- Purpose: cap over the pivot end of a pocket knife's handle. It backs up the thin side plate and takes knocks.
- Datum: handle nose on the centreline, x toward the tail, y away from the handle's back.
- It lies on a 0.8 mm brass side plate and follows its outline: nose R7, running into tangent R1250 sides.
- A wooden scale 2.8 mm thick butts against it at x = 17.2. The outer faces are level, and the scale's rim will copy this one.
- Pivot pin at (8.6, 1): 3 mm bore, conical head 4.4 mm across at 60°, flush with the outer face.
- The pin pushes sideways with up to 425 N, shared with the side plate.
- Carried in a pocket: sweat, coins, cloth. Owners will polish it.
- Yearly need: 20,000, plus 20,000 mirrored.

Because owners will polish it for years, the metal must be the same right through, so I use nickel silver rather than plated steel. It resists sweat and can be soldered to brass.

The piece is 2.8 mm thick to match the scale. Its underside is flat, so solder can hold it over the whole face, and the end toward the wood is cut square for a tight joint.

The rim rises upright for 1.5 mm, then curves in at R2 and blends into the flat face at R0.6. That leaves no sharp edge for pocket or palm.

The countersink is 1.2 mm deep, which leaves about 1.6 mm of straight bore. With the side plate's 0.8 mm, the pin bears on 2.4 mm of metal: 425 / (3 × 2.4) = 59 MPa.

A die blanks and pierces it from strip. Facing, reaming, rounding the rim and polishing follow.

The part in CadQuery (millimetres):

```python
"""Upper bolster."""

from math import asin, cos, sin, sqrt
import cadquery as cq

LENGTH = 100
NOSE_R, TAIL_R, SIDE_R = 7, 7.5, 1250
BOLSTER_L = 17.2
COVER_T = 2.8  # bolsters and scales
RIM_LAND, RIM_R, BLEND_R = 1.5, 2, 0.6  # their rim rises upright, curves in, and blends into the flat face
PIVOT = (BOLSTER_L / 2, 1)
PIVOT_D = 3
PIVOT_HEAD_D, PIVOT_HEAD_ANGLE = 4.4, 60


def handle_outline():
    """Round nose and tail, joined by two long tangent arcs."""
    span, to_nose, to_tail = LENGTH - NOSE_R - TAIL_R, SIDE_R - NOSE_R, SIDE_R - TAIL_R
    widest = (span**2 + to_nose**2 - to_tail**2) / (2 * span)
    swell, taper = asin(widest / to_nose), asin((span - widest) / to_tail)
    half_width = SIDE_R - sqrt(to_nose**2 - widest**2)
    nose_x, nose_y = NOSE_R - NOSE_R * sin(swell), NOSE_R * cos(swell)
    tail_x, tail_y = LENGTH - TAIL_R + TAIL_R * sin(taper), TAIL_R * cos(taper)
    return (
        cq.Workplane("XY")
        .moveTo(nose_x, nose_y)
        .threePointArc((0, 0), (nose_x, -nose_y))
        .threePointArc((NOSE_R + widest, -half_width), (tail_x, -tail_y))
        .threePointArc((LENGTH, 0), (tail_x, tail_y))
        .threePointArc((NOSE_R + widest, half_width), (nose_x, nose_y))
        .close()
    )


def cover():
    """Bolster and scale share one face and one rim."""
    above = cq.Workplane("XY", origin=(0, 0, COVER_T)).rect(3 * LENGTH, LENGTH).extrude(RIM_R)
    return (
        handle_outline()
        .extrude(RIM_LAND + RIM_R)
        .faces(">Z")
        .edges()
        .fillet(RIM_R)
        .cut(above)
        .faces(">Z")
        .edges()
        .fillet(BLEND_R)
    )


scale_side = cq.Workplane("YZ", origin=(BOLSTER_L, 0, 0)).rect(LENGTH, LENGTH).extrude(LENGTH)

bolster = (
    cover()
    .cut(scale_side)
    .copyWorkplane(cq.Workplane("XY", origin=(0, 0, COVER_T)))
    .pushPoints([PIVOT])
    .cskHole(PIVOT_D, PIVOT_HEAD_D, PIVOT_HEAD_ANGLE)
)

result = bolster
```
